A palletizing robot stands on a welded pedestal, and this part carries one corner of it. Below is a foot plate 300 mm square with a 20 mm vent in its middle and a 37 mm anchor washer near each corner, 120 mm from the centre both ways. The underside of the top frame lies 679.15 mm above the plate. A horizontal tie, 152.4 mm wide and 101.6 mm high, butts against one side with its centre 471 mm above the plate. The worst corner takes 25 kN downwards, and 15 kN sideways at the top when the robot hits its end stop. The floor gets dust and splashes. We need 1,200 a year.

The sideways load governs, and it can come diagonally, so a square closed section suits it. I take structural tube, 177.8 mm square with a 6.35 mm wall, sawn square to 679.15 mm and painted after welding.

Treated as a cantilever, 15 kN × 679 mm gives 10.2 kN m. Across the diagonal that is about 60 MPa; the 25 kN adds 6 MPa over 4,260 mm². S235 is ample, and it welds easily to both plate and frame.

The outside corners have 12 mm radii, which leaves a flat of 153.8 mm. The 152.4 mm tie lands wholly on it. Tube is also sold with corners of up to three walls, 19 mm; the flat is then 139.7 mm, and the weld has to bridge a gap of 1.1 mm at the tie's edges, which a fillet weld does. The leg's sides lie 88.9 mm from the plate's centre and stay clear of the anchor washers, which begin at 101.5 mm. The plate's vent lets hot air out of the tube during welding, so there are no holes to drill.

The model, in build123d:

```python
"""Leg, lying along X with its middle at the origin. On the pedestal it stands upright on the foot plate."""

from math import radians, sin, tan
from build123d import *

PEDESTAL_HEIGHT = 900
BEAM = (152.4, 177.8)
LEG = (177.8, 177.8)
TUBE_WALL = 6.35
TUBE_CORNER = 12
DECK = (1020, 920, 25.4)
DECK_SEAT = DECK[2] - 1.4
FOOT = (300, 300, 19.05)
LEG_LENGTH = PEDESTAL_HEIGHT - DECK_SEAT - BEAM[1] - FOOT[2]
WAYS = {"+X": ((0, 1, 0), (1, 0, 0)), "-X": ((0, -1, 0), (-1, 0, 0)), "+Y": ((1, 0, 0), (0, 1, 0)),
        "-Y": ((1, 0, 0), (0, -1, 0)), "+Z": ((1, 0, 0), (0, 0, 1)), "-Z": ((1, 0, 0), (0, 0, -1))}
ORIGIN = Location()
CUT = Mode.SUBTRACT


def facing(way, x=0, y=0, z=0):
    """A work plane that looks that way."""
    return Location(Plane((x, y, z), x_dir=WAYS[way][0], z_dir=WAYS[way][1]))


def rounded_wire(corners, radii, flowing=False):
    arcs = []
    for k, (corner, r) in enumerate(zip(corners, radii)):
        a, b = (corners[k - 1] - corner).normalized(), (corners[(k + 1) % len(corners)] - corner).normalized()
        half = radians(a.get_angle(b)) / 2
        arcs.append([corner + a * (r / tan(half)), corner + (a + b).normalized() * (r / sin(half) - r), corner + b * (r / tan(half))] if r else [corner])
    edges = []
    for corner, arc, following in zip(corners, arcs, arcs[1:] + arcs[:1]):
        if len(arc) > 1:
            edges.append(Edge.make_bezier(arc[0], *(end + (corner - end) * 0.55 for end in arc[::2]), arc[2]) if flowing else Edge.make_three_point_arc(*arc))
        edges.append(Edge.make_line(arc[-1], following[0]))
    return Wire(edges)


def outline(points):
    """A sketch through (x, y) or (x, y, corner radius)."""
    return Face(rounded_wire([Vector(*p[:2]) for p in points], [p[2] if len(p) > 2 else 0 for p in points]))


def oblong(w, h, r=0, x=0, y=0):
    return outline([(x - w / 2, y - h / 2, r), (x + w / 2, y - h / 2, r), (x + w / 2, y + h / 2, r), (x - w / 2, y + h / 2, r)])


def pad(sketch, z0, z1, at=ORIGIN, draft=0, edge=0, mode=Mode.ADD):
    """Extrudes a sketch from z0 to z1, narrowing by the draft, with a radius on its far edge."""
    solid = extrude(Pos(0, 0, z0) * sketch, abs(z1 - z0), dir=(0, 0, 1 if z1 > z0 else -1), mode=Mode.PRIVATE).solid()
    if draft:
        walls = [face for face in solid.faces() if abs(face.normal_at().Z) < 0.5]
        solid = solid.draft(walls, Plane((0, 0, z0), z_dir=(0, 0, z1 - z0)), draft)
    if edge:
        solid = solid.fillet(edge, solid.edges().group_by(Axis.Z)[-1 if z1 > z0 else 0])
    add(at * solid, mode=mode)


section = LEG
length = LEG_LENGTH
mitred = False

w, h = section
with BuildPart() as tube:
    pad(oblong(w, h, TUBE_CORNER), -length / 2, length / 2, facing("+X"))
    pad(oblong(w - 2 * TUBE_WALL, h - 2 * TUBE_WALL, TUBE_CORNER - TUBE_WALL), -length / 2, length / 2, facing("+X"), mode=CUT)
    if mitred:
        pad(outline([(-length / 2 - w / 2, -w), (length / 2 + w / 2, -w), (0, length / 2 - w / 2)]), -h, h, mode=Mode.INTERSECT)

result = tube.part
```
